Cool a 4 W processor inside a small drone. Heights are from the circuit board's upper face; x = 0 is its centreline, and y runs rearward from the craft's centre.

The processor is 17 mm square and 1.4 mm high, at y 14. A 16 mm square thermal pad on it is 0.8 mm thick when fitted, so your contact face is at 2.2 mm. Four 2 mm screws come up through the board at (±15.5, −27) and (±15.5, 38). They end in the craft's frame, whose 4 mm bosses stand at height 3.7 mm. Your part is clamped between board and bosses and sets their distance.

A blower, 25 x 25 x 6 mm, is glued on at y −17 and blows rearward. The frame's floor limits everything to a height of 11.4 mm. The board reaches from y −31 to 42 and is at least 38 mm wide. We build 20,000 craft a year, one sink in each.

Fins, spacers and screw holes in one piece suit a die casting, here in aluminium A380. The pad costs little: 0.8 mm at 5 W/mK over 16 x 16 mm is 0.6 K/W, or 2.5 K at 4 W.

The base is 28 x 72 mm and 1.5 mm thick, which fills the height between contact face and frame bosses. It carries heat from the processor along the fins and gives the blower a seat.

Eight fins, 34 mm long and 6.3 mm high, begin 3.5 mm behind the blower and run with its air. They are 1.6 mm thick at the root and 3.5 mm apart, so 1.9 mm stays open between them. Their flanks give 8 x 2 x 34 x 6.3 mm, about 34 cm². They end at 10 mm, clear of the frame, and lean 2.5° to leave the die.

Tapered feet, 2.2 mm high, stand on the board round the screws. The holes are cast with a taper and need no drilling.

CAD program (CadQuery, mm):

```python
"""Heat sink, in the craft's own heights: the board's upper face lies at z = 38.6."""

import cadquery as cq

SIDES = (1, -1)
MAIN_BOARD_Z = 37.6
MAIN_BOARD = (38, -31, 42)
MAIN_BOARD_SCREWS = [(15.5, -27), (15.5, 38)]
BOARD_T = 1.0
SINK_Z = 40.8
FINS = 8


def level(z):
    return cq.Workplane("XY", origin=(0, 0, z))


def pairs(*places):
    """Each place, and its twin on the craft's right."""
    return [(side * x, *rest) for x, *rest in places for side in SIDES]


_, front, rear = MAIN_BOARD
screws = pairs(*MAIN_BOARD_SCREWS)

plate = (
    level(SINK_Z)
    .center(0, (front + rear) / 2)
    .rect(28, rear - front - 1)
    .extrude(1.5)
    .edges("|Z")
    .fillet(2)
)
lugs = level(SINK_Z).pushPoints(screws).circle(3).extrude(1.5)
feet = (
    level(SINK_Z)
    .pushPoints(screws)
    .circle(2.6)
    .extrude(MAIN_BOARD_Z + BOARD_T - SINK_Z, taper=3)
)
fin_profiles = (
    cq.Sketch()
    .rarray(3.5, 1, FINS, 1)
    .rect(1.6, 34)
    .reset()
    .vertices()
    .fillet(0.7)
)
fins = level(SINK_Z + 1.5).center(0, 16).placeSketch(fin_profiles).extrude(6.3, taper=2.5)
cores = level(SINK_Z + 1.5).pushPoints(screws).circle(1.4).extrude(-4, taper=4)

result = plate.union(lugs).union(feet).union(fins).cut(cores)
```
